Close one end of an aluminium clamping rail on a rotary table. The rail is 86 mm wide and 21 mm high, with two slots in which loose M10 square nuts slide. Nuts must not fall out as the table turns, yet users add and remove them at this end, so the closure comes off often, with one hex key.

The rail's end has two M4 threads, 10.5 mm deep, 37 mm to each side of the middle and 6 mm above its underside. M4 x 14 screws are already stocked for the rail.

Hands and cables pass this end, so nothing should catch. The end hangs free beyond the plate below. Load is a nut sliding against it, no more. One per table, 300 a year.

With so little load, thickness follows from the screws. At 5 mm a countersunk M4 head sinks 0.1 mm below the face and still has more than 2 mm of metal under the cone. The stocked 14 mm screw then enters the rail by 9.1 mm, short of the thread's 10.5 mm.

The outline is 86.6 x 21 mm. The extra 0.3 mm on each side hides small differences in the rail's width. Corners are rounded to 0.5 mm and the outer edge is chamfered 0.3 mm, so sleeves and cables slide past.

It is milled from 6061-T6 flat bar and anodised. A moulded cap would need a tool that 300 a year cannot pay for, and its screw seats would wear sooner with repeated removal. Both slots are covered completely, so two screws free or trap all the nuts at once.

The part in OpenSCAD (millimetres):

```openscad
// Thin cap.

$fn = 96;
eps = 0.01;

M4_CLEAR = 4.5;
M4_HEAD = 8.96;  // ISO 10642
M4_HEAD_ANGLE = 90;
HEAD_SUNK = 0.1;  // countersunk heads lie this far under their face
EDGE = 0.3;  // broken edges
RAIL_W = 86;
RAIL_H = 21;
RAIL_R = 0.5;
END_SCREW_AT = 37;
END_SCREW_Z = 6;
END_SCREWS = [for (side = [-1, 1]) [side * END_SCREW_AT, END_SCREW_Z]];
CAP_W = RAIL_W + 0.6;
THIN_CAP_T = 5;

function countersink_d(head, angle) = head + 2 * HEAD_SUNK * tan(angle / 2);

// Lies on the face that meets the rail: x across the rail, y up.
module cap_blank(thickness) {
    hull()
        for (x = [-CAP_W / 2 + RAIL_R, CAP_W / 2 - RAIL_R], y = [RAIL_R, RAIL_H - RAIL_R])
            translate([x, y, 0]) {
                cylinder(h = thickness - EDGE, r = RAIL_R);
                translate([0, 0, thickness - EDGE])
                    cylinder(h = EDGE, r1 = RAIL_R, r2 = RAIL_R - EDGE);
            }
}

// Goes down through the thickness from a face at z = 0.
module countersunk_hole(clear, head, angle, thickness) {
    sink_r = countersink_d(head, angle) / 2;
    sink_h = sink_r / tan(angle / 2);
    translate([0, 0, -thickness - eps])
        cylinder(h = thickness + 2 * eps, d = clear);
    translate([0, 0, -sink_h])
        cylinder(h = sink_h + eps, r1 = 0, r2 = sink_r + eps * tan(angle / 2));
}

difference() {
    cap_blank(THIN_CAP_T);
    for (at = END_SCREWS)
        translate([at[0], at[1], THIN_CAP_T])
            countersunk_hole(M4_CLEAR, M4_HEAD, M4_HEAD_ANGLE, THIN_CAP_T);
}
```
